At a painting robot's elbow, one arm's hub turns between two ears of the other, and this shaft is the axle. From the joint's middle, the hub's taper roller bearings have 35 mm cones at 32 to 50 mm on both sides, with a spacer and a shim round the shaft that fill the room between them, and the near ear has a 45 mm bore from 62 to 94 mm and four M6 threads on a 62 mm circle; a seal for a 45 mm shaft runs at 51 to 58 mm. On the far side the shaft enters a cup of 35 mm bore with its floor at 76 mm, through which an M16 screw pulls the shaft to clamp both cones. A crash puts 25 kN across the joint, and 300 shafts a year are needed.

The shaft must go in from one side, through a finished hub, so its diameters step down from head to tip. It is turned from C45 and ground at 35 mm, where the cones sit, and at 45 mm, where the seal runs.

In a crash each bearing passes on 12.5 kN. Taken to the middle of the ear, 37 mm away, that is 463 N·m, or 110 MPa in the 35 mm section. C45 bears that.

At 50 mm the shaft steps up to 45 mm. The step is the shoulder for the near cone, and the larger part carries the seal and fills the ear's bore with 0.04 mm of clearance. A grinding wheel cannot make a sharp corner where the 35 mm seat meets the step, so that corner has a radius of 0.6 mm, which the cone's own 1 mm corner clears. An 80 mm flange, 8 mm thick, lies on the ear and takes the four M6 screws. Two M6 threads in it push the shaft out again.

The far end stops at 74 mm, 2 mm short of the cup's floor, so the M16 screw squeezes the cones and not the shaft's end. Its thread is 32 mm deep.

The part in build123d (millimetres):

```python
"""Elbow shaft. It runs from the near ear through both cones into the trunnion of the far ear."""

import math
from build123d import *

FIT = 0.04
THREAD_PITCH = {3: 0.5, 4: 0.7, 5: 0.8, 6: 1, 8: 1.25, 10: 1.5, 12: 1.75, 16: 2, 20: 1.5, 24: 3, 32: 1.5}
TAP_DRILL = {3: 2.5, 4: 3.3, 5: 4.2, 6: 5, 8: 6.8, 10: 8.5, 12: 10.2, 16: 14, 20: 18.5, 24: 21, 32: 30.5}


def polar(r, angle, centre=(0, 0)):
    return centre[0] + r * math.cos(math.radians(angle)), centre[1] + r * math.sin(math.radians(angle))


def circle_of(count, r, start=0, centre=(0, 0)):
    return [polar(r, start + 360 * k / count, centre) for k in range(count)]


EAR_Y = 94
TRUNNION_D, TRUNNION_SCREWS, JACK_HOLES = 45, circle_of(4, 31, 45), circle_of(2, 31)  # journal and jacking threads
ELBOW_BEARING_Y = (32, 50)
ELBOW_SHAFT_D = 34.99
ELBOW_SHAFT_END = 74
SEAT_CORNER_R = 0.6  # left by the grinding wheel, and cleared by the cone's own corner of 1
CUT = Mode.SUBTRACT
ORIGIN = (Location(),)


def spots(way, level, points=((0, 0),), frame=Location()):
    """Places on the face that looks along way, each with its z pointing out of the face."""
    turn = {"+Z": (0, 0, 0), "-Z": (180, 0, 0), "+X": (0, 90, 0), "-X": (0, -90, 0), "+Y": (-90, 0, 0), "-Y": (90, 0, 0)}[way]
    k = "XYZ".index(way[1])
    return [frame * Location((*p[:k], level, *p[k:]), turn) for p in points]


def outline(points, plane=Plane.XY, r=0):
    """A polygon whose corners are rounded by r, or by a point's third number."""
    with BuildSketch(plane) as sketch:
        Polygon(*(p[:2] for p in points), align=None)
        for p in points:
            if radius := p[2] if len(p) > 2 else r:
                fillet(sketch.vertices().sort_by_distance((*p[:2], 0))[0], radius)
    return sketch.sketch


def broken(profile, edge):
    """A turned profile (r, z), anticlockwise, with a lead-in chamfer on each square outside corner; a third number overrides it."""
    points = []
    for a, b, c in zip(profile[-1:] + profile, profile, profile[1:] + profile[:1]):
        size, into, out = b[2] if len(b) > 2 else edge, Vector(b[:2]) - Vector(a[:2]), Vector(c[:2]) - Vector(b[:2])
        if size and b[0] and into.cross(out).Z > 0 and abs(into.dot(out)) < 1e-9 and min(into.length, out.length) > 2 * size:
            points += [tuple(Vector(b[:2]) + way.normalized() * size)[:2] for way in (-into, out)]
        else:
            points.append(b[:2])
    return points


def turned(profile, at=ORIGIN, edge=0.5, mode=Mode.ADD):
    with BuildPart() as round_body:
        revolve(outline(broken(profile, edge), Plane.XZ), Axis.Z)
    with Locations(*at):
        add(round_body.part, mode=mode)


def band(r0, r1, z0, z1):
    return [(r0, z0), (r1, z0), (r1, z1), (r0, z1)]


def drilled(at, d, depth, above=0):
    turned(band(0, d / 2, -depth, above), at, 0, CUT)


def counterbored(at, d, depth, head_d, above):
    """A clearance hole under a screw's seat, and room for its head above."""
    turned([(0, -depth), (d / 2, -depth), (d / 2, 0), (head_d / 2, 0), (head_d / 2, above), (0, above)], at, 0, CUT)


def tapped(at, m, depth):
    """A blind thread, drilled three pitches deeper."""
    r, end = TAP_DRILL[m] / 2, -depth - 3 * THREAD_PITCH[m]
    turned([(0, end - 0.6 * r), (r, end), (r, -depth), (m / 2, -depth), (m / 2, 0), (0, 0)], at, 0, CUT)


ELBOW_PILOT_R = (TRUNNION_D - FIT) / 2  # it lies in an ear, the seal runs on it, and its end bears on a cone
ELBOW_FLANGE = [(ELBOW_PILOT_R, ELBOW_BEARING_Y[1], 1), (ELBOW_PILOT_R, EAR_Y), (40, EAR_Y), (40, EAR_Y + 8, 2)]


def elbow_flange_holes():
    counterbored(spots("+Z", EAR_Y + 4, TRUNNION_SCREWS), 6.6, 4, 11, 4)
    drilled(spots("+Z", EAR_Y + 8, JACK_HOLES), 6, 8)  # M6


def elbow_shaft_blank():
    r = ELBOW_SHAFT_D / 2
    return plain([(0, -ELBOW_SHAFT_END), (r, -ELBOW_SHAFT_END, 1.5), (r, ELBOW_BEARING_Y[1]), *ELBOW_FLANGE, (0, EAR_Y + 8)], 0.5)


def plain(profile, edge=0):
    with BuildPart() as part:
        turned(profile, edge=edge)
    return part.part


with BuildPart() as shaft:
    add(elbow_shaft_blank())
    seat_end = (ELBOW_SHAFT_D / 2, 0, ELBOW_BEARING_Y[1])
    fillet(shaft.edges().filter_by(GeomType.CIRCLE).sort_by_distance(seat_end)[0], SEAT_CORNER_R)
    elbow_flange_holes()
    tapped(spots("-Z", -ELBOW_SHAFT_END), 16, 32)

result = shaft.part
```
